- The left pincer of a toy crab; for looks, it grips nothing. A child pushes it into a socket from the front, and it must sit level.
- Datum: the middle of the socket, on the axis of the snap.
- Socket: 14.4 mm wide; its plate is 1.5 mm thick, with the underside 1.4 mm above the axis and the front edge 1.4 mm ahead of it. A notch 7 mm wide runs back to 2.2 mm behind the axis.
- Below the notch, a sprung tongue 5.4 mm wide holds a 2.8 mm round pin up against the plate. Cheeks 1.2 mm wide stand behind the pin at both ends.
- A knock from above should turn the claw down; one from below should free it. Neither may break it.
- A matching claw faces it: reach no more than 29 mm toward the robot's middle.
- 100,000 a year, in a colour that needs no paint.

The snap needs a round pin, so the claw ends in a cross pin 2.8 mm thick and as wide as the socket. ABS, coloured in the mass, flexes enough for the snap and needs no paint.

A round pin alone would let the claw droop. Two short heels on it, with 0.8 mm flats, bear up against the socket's plate and hold the claw level. They are small enough to turn past the plate when a knock pushes the claw down. A 6.7 mm tab fills the notch. Its underside is bevelled, so it clears the tongue when the claw is lifted out.

The blade bends 35 degrees from the line of the pin and runs 28.6 mm along that slant, 14.6 mm wide, with a 4.8 mm jaw slot. It reaches under 27 mm toward the other claw.

It is 2.5 mm thick at the rim but hollowed from below to a 1.3 mm skin, and the mock bolt is cored too, so that the blade's visible face doesn't sink. One thick spot remains: the tab and the pin under it are 4.3 mm through, and the tab's top may sink. The mould's gate belongs at this spot, on a hidden face clear of the tongue, so that it stays packed while it sets.

The model, in CadQuery:

```python
"""Left claw, pointing to -y. x and y start from the middle of the socket, on the snap's axis; z is the height above the table, with that axis at z = 12.6."""

from math import asin, cos, radians, sin
import cadquery as cq

SIDES = (1, -1)
WALL = 1.2
PLATE_T = 1.5
CLAW_ARM_Z = 14
SOCKET_W = 14.4
SOCKET_FRONT = -29
NOTCH_W = 7
NOTCH_Y = -25.4
HEEL_FLAT, TAB_EDGE = 0.8, 0.4
CLAW_PIN_Y, CLAW_PIN_D = -27.6, 2.8
CLAW_PIN_Z = CLAW_ARM_Z - CLAW_PIN_D / 2
CLAW_TOP, CLAW_T = CLAW_ARM_Z + PLATE_T, 2.5
CLAW_BEND_Y, CLAW_ANGLE, CLAW_L, CLAW_W = -34.8, 35, 28.6, 14.6
JAW_W, JAW_DEPTH = 4.8, 7.6
CLAW_RIVETS, CLAW_RIVET_ROW, CLAW_RIVET_D = (7.6, 11.5, 15.4), 5.5, 1.5


def polar(length, angle):
    return cq.Vector(length * cos(radians(angle)), length * sin(radians(angle)), 0)


def level(z):
    return cq.Workplane("XY", origin=(0, 0, z))


def mock_bolt(across, height, dome_d, dome_h, cross_w, cross_depth=0.9):
    """A hexagon with a cross-slotted dome on it, standing on z = 0."""
    top = height + dome_h
    dome_r = ((dome_d / 2) ** 2 + dome_h**2) / (2 * dome_h)
    middle = asin(dome_d / 2 / dome_r) / 2
    dome = (
        cq.Workplane("XZ")
        .moveTo(0, top)
        .threePointArc((dome_r * sin(middle), top - dome_r + dome_r * cos(middle)), (dome_d / 2, height))
        .lineTo(0, height)
        .close()
        .revolve(360, (0, 0, 0), (0, 1, 0))
    )
    slot = level(top - cross_depth).box(0.75 * dome_d, cross_w, dome_h, centered=(True, True, False))
    cross = slot.union(slot.rotate((0, 0, 0), (0, 0, 1), 90)).rotate((0, 0, 0), (0, 0, 1), 45)
    hexagon = (
        cq.Workplane("XY")
        .transformed(rotate=(0, 0, 90))
        .polygon(6, across)
        .extrude(height, taper=10)
    )
    return hexagon.union(dome.cut(cross))


def claw_plan(inset):
    """The right claw, about the middle of its socket, without its tab."""
    bend, heading = cq.Vector(0, CLAW_BEND_Y - CLAW_PIN_Y, 0), 180 + CLAW_ANGLE
    along, across = polar(1, heading), polar(1, heading + 90)
    half, wide, jaw = SOCKET_W / 2 - inset, CLAW_W / 2 - inset, JAW_W / 2 + inset
    root = SOCKET_FRONT - CLAW_PIN_Y - 0.1 - inset
    tip, throat = bend + along * (CLAW_L - inset), bend + along * (CLAW_L - JAW_DEPTH - inset)
    elbows = [bend + across * (s * wide) + along * ((s * half - across.x * s * wide) / along.x) for s in SIDES]
    ends = [tip + across * wide, tip + across * jaw, tip - across * jaw, tip - across * wide]
    throats = [throat + across * jaw, throat - across * jaw]
    start = cq.Vector(half, root, 0)
    outline = cq.Sketch().polygon(
        [start, elbows[0], *ends[:2], *throats, *ends[2:], elbows[1], cq.Vector(-half, root, 0), start]
    )
    for corners, radius in ((ends, 2.3 - inset), (elbows[:1], 2.5 - inset), (throats, 1 + inset)):
        for corner in corners:
            nearest = cq.selectors.NearestToPointSelector(corner.toTuple())
            outline = outline.reset().vertices(nearest).fillet(radius)
    return outline.reset()


def make_claw_right():
    bend, heading = cq.Vector(0, CLAW_BEND_Y - CLAW_PIN_Y, 0), 180 + CLAW_ANGLE
    under, root, r = CLAW_TOP - CLAW_T, SOCKET_FRONT - CLAW_PIN_Y - 0.1, CLAW_PIN_D / 2
    claw = level(under).placeSketch(claw_plan(0)).extrude(CLAW_T)
    claw = claw.faces(">Z").edges("not >Y").fillet(0.4)
    claw = claw.cut(level(under).placeSketch(claw_plan(1)).extrude(CLAW_T - 1.3))

    # Cross pin on a web, and the tab that lies in the socket's notch
    pin = cq.Workplane("YZ", origin=(-SOCKET_W / 2, 0, CLAW_PIN_Z)).circle(r).extrude(SOCKET_W)
    web = cq.Workplane("XY", origin=(0, root - 0.4, CLAW_PIN_Z)).box(
        SOCKET_W, 0.4 - root, r - 0.2, centered=(True, False, False)
    )
    half = NOTCH_W / 2 - 0.15
    tab = cq.Workplane("XY", origin=(0, root, CLAW_PIN_Z)).box(
        2 * half, r - root, CLAW_ARM_Z - CLAW_PIN_Z, centered=(True, False, False)
    )
    claw = claw.union(pin).union(web).union(tab)

    # The tab is bevelled underneath, so that it clears the tongue when a knock lifts the claw out
    back = NOTCH_Y - CLAW_PIN_Y - 0.15
    bevelled = (
        cq.Workplane("YZ", origin=(-half, 0, 0))
        .polyline([(root, CLAW_ARM_Z), (r, CLAW_ARM_Z), (back, CLAW_TOP - TAB_EDGE), (back, CLAW_TOP), (root, CLAW_TOP)])
        .close()
        .extrude(2 * half)
    )
    claw = claw.union(bevelled)

    # Two short heels on the pin keep the claw level, and turn past the socket when it is pushed down
    reach = SOCKET_W / 2 - WALL - 0.15
    heels = (
        cq.Workplane("YZ", origin=(-reach, 0, 0))
        .polyline([(0, CLAW_PIN_Z), (r, CLAW_PIN_Z), (r, CLAW_PIN_Z + HEEL_FLAT), (HEEL_FLAT, CLAW_ARM_Z), (0, CLAW_ARM_Z)])
        .close()
        .extrude(2 * reach)
    )
    claw = claw.union(heels)

    # Mock bolt, cored from below, and rivets
    bolt = (bend.x - 0.3, bend.y - 0.3)
    head = mock_bolt(8.2, 0.7, 4.6, 1.2, 0.8).rotate((0, 0, 0), (0, 0, 1), 30).translate((*bolt, CLAW_TOP))
    core = level(under).pushPoints([bolt]).circle(4.2 / 2).extrude(CLAW_T - 0.4, taper=5)
    spots = [
        bend + polar(along, heading) + polar(side * CLAW_RIVET_ROW, heading + 90)
        for along in CLAW_RIVETS
        for side in SIDES
    ]
    rivets = level(CLAW_TOP).pushPoints([(p.x, p.y) for p in spots]).sphere(CLAW_RIVET_D / 2, angle1=0)
    return claw.union(head).cut(core).union(rivets)


right = make_claw_right()

result = right.mirror("YZ")
```
